Two belt pulleys a side link the front and rear wheels of a small robot, one to one. The same piece serves all four places, 480 a year. Distances run outboard from the robot's middle plane, in mm.

Belt: HTD 5M, 15 wide, centred at 56.5, on 28 teeth. Bought side flanges, 47×37×1, keep it on, all within 47.5 to 65.5. Bearing: 6903, bore 17, from 68.5 to 75.5; it carries the pulley. From 75.5 to 87 sits either a gear with a hexagon bore, 15 across flats, which drives it, or a loose spacer of bore 17.

The wheel's shaft slides in from outboard: 12 round, then a hexagon of 10 across flats inboard of 62. The drive must stay whole when it is out.

Torque is 4.5 N m at most. A landing puts 1.3 kN on the bearing. The space is dry and sealed.

Toothed 6061 bar can be bought, so the pulley is sawn from it and turned; no teeth need cutting.

Pulley and bearing sleeve are one piece. The sleeve, 17.01 mm across, sits in the bearing and carries the gear, so the drive stays whole and can be set without its shaft. A shoulder of 19.5 mm seats against the bearing's inner ring.

Outboard of the bearing the sleeve is milled to a hexagon, 14.95 mm across flats, which takes the gear's torque and still lets the round spacer pass. Inside, a broached hexagon of 10 mm drives the shaft, and a 12 mm bore guides it. That leaves about 1.5 mm of wall under the outer flats.

A ring-shaped pocket, 15 mm deep from the inboard face, saves weight; some 2.5 mm stay under the tooth gaps. Each end has a 36.98 mm seat for a flange, and its edge is staked into the flange's chamfer, so no screws are needed.

CAD program (build123d, mm):

```python
"""Axle pulley. A ring punch stakes each end into the chamfer of its flange."""

import math
from build123d import *

LEAD_IN = 0.4
PITCH = 5
BELT_LAND = 0.57
GROOVE_R, GROOVE_SINK = 1.6, 0.6  # HTD 5M pulley groove
PULLEY_TEETH, PULLEY_Y, PULLEY_W, PULLEY_POCKET = 28, 47.5, 18, (34, 17, 15)  # the pocket's outside, inside and depth
FLANGE_SEAT = 36.98
FLANGE_T = 1
STAKE = 0.5
BEARING_W = 7
BEARING_Y = 68.5
BEARING_OUT_Y = BEARING_Y + BEARING_W
SLEEVE_D = 17.01
SLEEVE_BORE = 12
SLEEVE_AF = 15
SLEEVE_END = 86.5
HEX_AF = 10
HEX_PILOT = 9.8
HEX_END = 62
HEX_PLAY = 0.05
COLLAR_D = 19.5


def half_section(*points):
    """The face through (radius, z) points, to be revolved about Z."""
    return Face(Wire.make_polygon([(r, 0, z) for r, z in points]))


def rod(d, start, way, length):
    """A round boss or bore."""
    return Solid.make_cylinder(d / 2, length, Plane(start, z_dir=way))


def pitch_radius(teeth):
    return teeth * PITCH / (2 * math.pi)


UP = (0, 0, 1)
PULLEY_END = PULLEY_Y + PULLEY_W
SLEEVE = [(SLEEVE_D - 1.2, SLEEVE_END), (SLEEVE_D - 0.1, SLEEVE_END - 0.6), (SLEEVE_D - 0.1, BEARING_OUT_Y), (SLEEVE_D, BEARING_OUT_Y - 0.3), (SLEEVE_D, BEARING_Y),
          (COLLAR_D, BEARING_Y), (COLLAR_D, PULLEY_END), (FLANGE_SEAT, PULLEY_END), (FLANGE_SEAT, PULLEY_END - FLANGE_T)]
SLEEVE_INSIDE = [(SLEEVE_BORE + 2 * LEAD_IN, SLEEVE_END), (SLEEVE_BORE, SLEEVE_END - LEAD_IN), (SLEEVE_BORE, HEX_END - 0.5), (HEX_PILOT, HEX_END - 0.5)]


def turned(*outline):
    return half_section(*[(d / 2, z) for d, z in outline])


def hexagon(flats, start, end):
    with BuildPart() as bar:
        with BuildSketch(Plane.XY.offset(start)):
            RegularPolygon(flats / 2, 6, major_radius=False)
        extrude(amount=end - start)
    return bar.part


def round_hexagon(flats, start, end):
    """What is milled off a shaft to leave a hexagon that slides in a hole of these flats."""
    return rod(COLLAR_D, (0, 0, start), UP, end - start) - hexagon(flats - HEX_PLAY, start, end)


def toothed(teeth):
    """The section of an HTD 5M pulley."""
    tip = pitch_radius(teeth) - BELT_LAND
    with BuildSketch() as section:
        Circle(tip)
        with PolarLocations(tip, teeth):
            SlotCenterToCenter(2 * GROOVE_SINK, 2 * GROOVE_R, mode=Mode.SUBTRACT)
    return section.sketch


def pulley_blank():
    """Its sleeve runs in the inner bearing, so a drive is whole without its axles. Its z counts from the robot's middle plane."""
    with BuildPart() as pulley:
        extrude(toothed(PULLEY_TEETH).moved(Location((0, 0, PULLEY_Y + FLANGE_T))), PULLEY_W - 2 * FLANGE_T)
        add(rod(COLLAR_D, (0, 0, PULLEY_Y), UP, PULLEY_W), mode=Mode.SUBTRACT)
        revolve(turned(*SLEEVE, (FLANGE_SEAT, PULLEY_Y), (HEX_PILOT, PULLEY_Y), *SLEEVE_INSIDE[::-1]), Axis.Z)
        add([ring(*PULLEY_POCKET, PULLEY_Y), hexagon(HEX_AF, PULLEY_Y, HEX_END), round_hexagon(SLEEVE_AF, BEARING_OUT_Y - 0.3, SLEEVE_END)], mode=Mode.SUBTRACT)
    return pulley.part


def ring(outside, bore, length, start=0):
    with BuildPart() as tube:
        with BuildSketch(Plane.XY.offset(start)):
            Circle(outside / 2)
            Circle(bore / 2, mode=Mode.SUBTRACT)
        extrude(amount=length)
    return tube.part


with BuildPart() as pulley:
    add(pulley_blank())
    for face, way in ((PULLEY_Y, 1), (PULLEY_END, -1)):
        for d, mode in ((FLANGE_SEAT, Mode.ADD), (FLANGE_SEAT - 4 * STAKE, Mode.SUBTRACT)):
            revolve(turned((d, face), (d + 2 * STAKE, face), (d, face + way * STAKE)), Axis.Z, mode=mode)

result = pulley.part
```
